When our rack controller is stood on its back, it must rest on four feet on the rear wall and not on its fittings. The tallest of those, a fuse cap, stands 13 mm behind the wall; I want 10 mm or more to spare.

Each foot stands square on a flat steel wall, over a hole with an M4 thread behind it. Measured from the wall's outer face, the thread ends 3.5 mm in on two feet and 5 mm in on the other two. The nearest edge of the wall is 10.5 mm from the hole's centre, and the foot shouldn't overhang it. Set down hard on one foot, the unit puts 300 N along its axis. It shouldn't scratch a bench. Indoor air, wiped with alcohol now and then. 2,000 a year.

Plastic spares the bench, and 2,000 a year of one simple round shape pays for a small mould. I choose black ABS.

The post is 25 mm long, 12 mm beyond the fuse cap, and 19 mm across. An M4 × 20 screw goes in from the free end. Its seat lies 15 mm above the foot, so 5 mm of screw passes into the wall, and the head ends well below the rim in a 10.4 mm bore.

A solid foot would sink as it cools, so it is cored from below round a boss for the screw, leaving an outer wall of 2.75 mm and a 2.5 mm web under the head. At the foot 300 N acts on about 140 mm² of outer wall, 2 MPa. On the end face, between its 2 mm rounded edge and the bore's 0.8 mm rounded rim, about 46 mm² is left flat, and it is about 6.6 MPa. ABS bears both easily.

All faces along the pull have 1 degree of draft. The gate sits in the screw hole and is drilled out, so no mark shows outside.

CAD program (FreeCAD, mm):

```python
"""Post."""

import math
import FreeCAD as App
import Part
from FreeCAD import Vector

CLEAR = {3: 3.4, 4: 4.5}
POST_D, POST_L, POST_BORE, POST_DRAFT, POST_EDGE = 19, 25, 10.4, 1, 2
POST_SEAT, POST_WEB, POST_CORE, POST_BOSS = 15, 2.5, 13.5, 8.5

draft, web = math.tan(math.radians(POST_DRAFT)), POST_SEAT - POST_WEB
points = [(POST_CORE / 2, 0), (POST_D / 2, 0), (POST_D / 2 - POST_L * draft, POST_L), (POST_BORE / 2, POST_L),
          (POST_BORE / 2 - (POST_L - POST_SEAT) * draft, POST_SEAT), (CLEAR[4] / 2, POST_SEAT), (CLEAR[4] / 2 + POST_SEAT * draft, 0),
          (POST_BOSS / 2, 0), (POST_BOSS / 2 + web * draft, web), (POST_CORE / 2 - web * draft, web)]
section = Part.Face(Part.makePolygon([Vector(x, 0, z) for x, z in points + points[:1]]))
post = section.revolve(Vector(0, 0, 0), Vector(0, 0, 1), 360)


def rims(shape, r_min, r_max):
    """Circular edges above the base with a radius between r_min and r_max."""
    return [e for e in shape.Edges
            if isinstance(e.Curve, Part.Circle) and r_min < e.Curve.Radius < r_max and e.CenterOfMass.z > 1]


post = post.makeFillet(POST_EDGE, rims(post, POST_CORE / 2, POST_D / 2))
post = post.makeFillet(0.8, rims(post, POST_BOSS / 2, POST_CORE / 2))

result = post
Part.show(result)
```
